- Job: connects the upper end of a robot's arm tube to the elbow housing.
- Datum: z = 0 on the tube's axis, 12 mm above the floor of the housing's socket, z toward the tube.
- Socket: Ø103, 11.7 deep, its mouth at z = -0.3, with 20 radial M3 screws at z = -6.2, first at 9°. A Ø3 dowel stands 4 mm out of its floor at radius 48.3 on +y.
- A rubber lip seals against a flat face at z = 0, between Ø110 and Ø113.
- Aluminium tube: Ø115 outside, bored Ø109 for 41 mm, end at z = 3. Two Ø4 x 8 pins at z = 23, at 0° and 90°.
- Bending load 180 N m.
- Five leads pass through; keep Ø80 free.
- Oil mist and splashes; 500 a year.

The tube is wider than the socket, so the sleeve steps outward: a Ø102.88 spigot, a Ø115 rim and a Ø108.9 lap. The rim is 3 mm thick. It stops the tube, lies flush with it, and gives the rubber lip its flat face.

It is turned from thick 6061-T6 tube, the tube's kind of metal, so heat doesn't work the glue line. Over the 40 mm lap, 180 N m shears the bond with 180,000 / (π × 54.45² × 40) = 0.5 MPa. The two pins clock the sleeve.

The spigot's wall is 9 mm, and the M3 threads go right through it. The worst screw takes 2 × 180 / (20 × 0.0515) = 350 N. Inside, the bore opens from 85 to 100 mm over a 7 mm cone, so the leads meet no step there. They still pass the sleeve's two chamfered ends and the pins, which are sunk 0.1 mm in the tube and stand 0.6 mm into the Ø100 bore. All of these lie outside Ø80. Only the rim shows, and it is painted.

The part in FreeCAD (millimetres):

```python
"""Elbow sleeve."""

import math
import FreeCAD as App
import Part
from FreeCAD import Vector

JOINT_SIZES = dict(
    # large (J1, J2), medium (J3), small (J4 to J6)
    socket=(139, 103, 79),  # bore that takes the next link's spigot
    rim=(121, 85, 64),  # inside of a spigot
    dowel=((3, 8, 66.3), (3, 8, 48.3), (2.5, 6, 37.2)),  # diameter, length, radius
    # screws: count, thread, length
    joint_screws=((28, 3, 10), (20, 3, 10), (12, 3, 10)),  # radial, under the band
)
SPIGOT = 12
JOINT_SCREW_Z = 6.2  # two diameters from the ends of both neck and spigot
SET_FIT = 0.12  # play of a large spigot, which is centred as its screws are tightened
PRESS = 0.02  # interference of a dowel
DOWEL_PLAY = 0.05  # of the hole that slides over a dowel
REAM_STOCK, REAM_ROOM = 0.2, 0.6
EDGE_BREAK = 0.4  # of cut edges that a hand meets
UPPER_D, UPPER_WALL = 115, 3.5  # wall
HEAD_SLEEVE_Z = 3  # where the upper tube begins on the sleeve
UPPER_LAP, SLEEVE_WALL, TUBE_PLAY, TUBE_SKIM = 40, 4, 0.1, 1  # the skim is bored out of the extrusion's diameter
TUBE_PIN = (4, 8)
UPPER_PIN_ANGLES = (0, 270)


class JointSize:
    """One column of JOINT_SIZES."""

    def __init__(self, column):
        for key, row in JOINT_SIZES.items():
            setattr(self, key, row[column])


def at_angle(radius, angle, third=0.0):
    return Vector(radius * math.cos(math.radians(angle)), radius * math.sin(math.radians(angle)), third)


MEDIUM = JointSize(1)


def bevelled(corners):
    """(diameter, z) or (diameter, z, chamfer) corners as points in the XZ plane."""
    points = []
    for k, (d, z, *cut) in enumerate(corners):
        here, cut = Vector(d / 2, 0, z), sum(cut)
        near = [Vector(c[0] / 2, 0, c[1]) for c in (corners[k - 1], corners[(k + 1) % len(corners)])]
        points += [here + (n - here).normalize() * cut for n in near] if cut else [here]
    return points


def section(corners):
    """Half section of a round piece, to be revolved about z."""
    points = bevelled(corners)
    return Part.Face(Part.makePolygon(points + [points[0]]))


def spaced(count, start=0.0):
    return [start + 360 * k / count for k in range(count)]


def radial(radius, angles, z):
    """Places on a cylinder, each a point and the direction inward."""
    return [(at_angle(radius, a, z), at_angle(-1, a)) for a in angles]


def joint_screw_places(j, diameter):
    return radial(diameter / 2, spaced(j.joint_screws[0], 180 / j.joint_screws[0]), -JOINT_SCREW_Z)


def dowel_place(j):
    return Vector(0, j.dowel[2], -SPIGOT), Vector(0, 0, 1)


def drill(places, diameter, depth):
    return [Part.makeCylinder(diameter / 2, depth, point, direction) for point, direction in places]


def ream_blind(places, diameter, depth):
    """A reamed hole, with its pilot drilled a little deeper."""
    return drill(places, diameter, depth) + drill(places, diameter - REAM_STOCK, depth + REAM_ROOM)


def spigot_corners(j):
    return [(j.rim, -SPIGOT, 0.5), (j.socket - SET_FIT, -SPIGOT, 0.5), (j.socket - SET_FIT, 0)]


def spigot_thread(j):
    return (j.socket - j.rim) / 2 + 1.5


def drill_spigot(j):
    screws = drill(joint_screw_places(j, j.socket), j.joint_screws[1], spigot_thread(j))
    return screws + ream_blind([dowel_place(j)], j.dowel[0] + DOWEL_PLAY, j.dowel[1] / 2 + 0.5)


def tube_seat(tube, wall):
    return tube - 2 * wall + TUBE_SKIM


def drill_for_tube_pins(places):
    return drill([(p - d * 0.1, d) for p, d in places], TUBE_PIN[0] - PRESS, TUBE_PIN[1] + 1)


def sleeve_pin_places(start):
    """A sleeve in the tube's far end faces the other way."""
    radius = (tube_seat(UPPER_D, UPPER_WALL) - TUBE_PLAY) / 2
    return radial(radius, [-a for a in UPPER_PIN_ANGLES], start + UPPER_LAP / 2)


def lap_corners(tube, wall, start, length):
    """The end of a sleeve that is bonded and pinned into a tube."""
    outside = tube_seat(tube, wall) - TUBE_PLAY
    return [(tube, start), (outside, start), (outside, start + length, 1), (tube - 2 * wall - 2 * SLEEVE_WALL, start + length, 0.5)]


def elbow_sleeve_corners():
    lap = lap_corners(UPPER_D, UPPER_WALL, HEAD_SLEEVE_Z, UPPER_LAP)
    return [*spigot_corners(MEDIUM), (UPPER_D, 0, EDGE_BREAK), *lap, (lap[-1][0], 7), (MEDIUM.rim, 0)]


sleeve = section(elbow_sleeve_corners()).revolve(Vector(0, 0, 0), Vector(0, 0, 1), 360)
sleeve = sleeve.cut(drill_spigot(MEDIUM))
sleeve = sleeve.cut(drill_for_tube_pins(sleeve_pin_places(HEAD_SLEEVE_Z)))

result = sleeve
Part.show(result)
```
